Design the rim for the driven wheels of an 8 kg greenhouse rover. Sizes along the axle count from the tyre's middle plane, outward positive.
- Tyre: 110 mm diameter, 54 mm wide, with 48.3 mm beads that measure 43 mm over their outer faces. It is stretched on and glued.
- Drive: a 12 mm hexagon spindle comes from the inboard side. Its hexagon ends at +10.5 mm, followed by an 11.6 mm round nose to +13 mm, with an M4 thread in the end.
- An M4 x 14 cap screw with a 9 mm washer holds the wheel. Its head must not stick out past the rim.
- Torque up to 1.0 N m; 20 N of weight, with knocks of 118 N.
- Wet soil and sun.
- 80 a year.

At 80 a year a casting tool is hard to justify, so the rim is turned from 6061 bar in two chuckings. The tyre fixes the seat at 48.3 mm with 43 mm between flanges. The flanges are 2.5 mm thick and rise to 56 mm, 3.9 mm above the seat, to hold the beads sideways. The barrel is bored to 45 mm.

The disc sits outboard, from +7 mm, round the spindle's end. Its pocket is a broached hexagon, 12.1 mm across flats and 4 mm deep, with a round recess 2 mm deeper for the nose. At 1.0 N m each of six flats carries about 50 N, which is little for aluminium. A 4 mm floor takes the screw's clamping force.

The outer face dishes in to +17 mm at the washer, so the screw head ends 2.2 mm inside the rim's edge. Six milled windows leave spokes 5 mm wide and start 8 mm from the axle, which keeps 2 mm of metal round the hexagon.

The model, in build123d:

```python
"""Rim."""

import math
from build123d import *

M4_CLEAR = 4.5
RIM_D, RIM_W, FLANGE_D, FLANGE_T, RIM_BORE, RIM_EDGE = 48.3, 48, 56, 2.5, 45, 0.5
SPOKES, SPOKE_W, WINDOW_R, WINDOW_CORNER = 6, 5, 21, 3
DISC_Z, SEAT_Z, SEAT_D, DISH_Z = 7, 17, 12, 21  # along the axle from the wheel's middle
HEX, HEX_PLAY, HEX_DEPTH, POCKET_Z = 12, 0.1, 4, 13
CUT = Mode.SUBTRACT


def polar(radius, angle, centre=(0, 0)):
    return centre[0] + radius * math.cos(math.radians(angle)), centre[1] + radius * math.sin(math.radians(angle))


def rim_window():
    """The opening between two spokes, about the x axis."""
    apex = SPOKE_W / 2 / math.sin(math.pi / SPOKES)
    with BuildSketch() as window:
        Polygon((apex, 0), polar(RIM_D, -180 / SPOKES, (apex, 0)), polar(RIM_D, 180 / SPOKES, (apex, 0)), align=None)
        Circle(WINDOW_R, mode=Mode.INTERSECT)
        fillet(window.vertices().filter_by(lambda v: abs(v.Y) > 1 or v.X < apex + 1), WINDOW_CORNER)
    return window.sketch


end, seat, flange, bore, pocket = RIM_W / 2, RIM_D / 2, FLANGE_D / 2, RIM_BORE / 2, (HEX + HEX_PLAY) / 2
with BuildPart() as rim:
    with BuildSketch(Plane.XZ) as section:
        Polygon((bore, -end), (flange, -end), (flange, FLANGE_T - end), (seat, FLANGE_T - end), (seat, end - FLANGE_T), (flange, end - FLANGE_T), (flange, end),
                (bore, end), (bore, DISH_Z), (SEAT_D / 2, SEAT_Z), (M4_CLEAR / 2, SEAT_Z), (M4_CLEAR / 2, POCKET_Z), (pocket, POCKET_Z), (pocket, DISC_Z), (bore, DISC_Z), align=None)
        chamfer(section.vertices().filter_by(lambda v: abs(v.Y) > end - 0.1), RIM_EDGE)
    revolve(axis=Axis.Z)
    with BuildSketch():
        with PolarLocations(0, SPOKES, 180 / SPOKES):
            add(rim_window())
    extrude(amount=end, mode=CUT)
    with BuildSketch(Plane.XY.offset(DISC_Z)):
        RegularPolygon(pocket, 6, major_radius=False)
    extrude(amount=HEX_DEPTH, mode=CUT)

result = rim.part
```
